When a short circuit occurs, a coil pulls this moving iron against a fixed core, and a plastic rod that it carries knocks a latch free. Distances are along the axis from the core's face.

1. It slides in a plastic tube whose bore narrows from 6.3 mm at the core's end to 5.9 mm at the closed end. The closed end is at 14.5 mm.
2. Travel is 3.5 mm, from the closed end to the core.
3. The rod's head, 2.8 mm in diameter and 1 mm thick, is pushed along by this part. The rod runs out through the core.
4. A return spring, 2.8 mm outside, sits round the rod between the core and that head. It needs 8.5 mm at rest, where it gives 2 N, and is solid at 3.9 mm.
5. The outer steel frame surrounds the tube from 10.0 to 11.2 mm; flux should still pass into this part there at the end of the stroke.

Annual quantity is 1,500,000.

Travel and tube leave 14.5 - 3.5 = 11 mm for the length. That also suits the magnet: pulled in, the plunger still reaches 11 mm, across most of the frame's 1.2 mm thickness, so the flux path stays closed.

I cold head it from C10C, a soft steel with low carbon, and zinc plate it. The diameter is 5.7 mm, which leaves 0.1 mm a side at the tube's narrow end; more clearance would cost pull.

A blind bore, 3 mm wide and 6 mm deep, opens toward the core. Rod head and spring go inside it, so they take no length from the iron. With the 1 mm head on its floor, the spring has 3.5 + 6 - 1 = 8.5 mm at rest and 5 mm when pulled in, safely above its solid 3.9 mm. Round the bore, 18 mm² of steel remain for the flux. The closed end has a 0.3 mm chamfer to enter the tube.

The part in CadQuery (millimetres):

```python
"""Plunger. z = 0 is its open end, at rest 3.5 mm from the core's face; +z points away from the core."""

import cadquery as cq

PLUNGER_D = 5.7
PLUNGER_L = 11
PLUNGER_BORE = 3
PLUNGER_DEEP = 6

result = (
    cq.Workplane("XY")
    .circle(PLUNGER_D / 2)
    .extrude(PLUNGER_L)
    .faces(">Z")
    .chamfer(0.3)
    .cut(cq.Workplane("XY").circle(PLUNGER_BORE / 2).extrude(PLUNGER_DEEP))
)
```
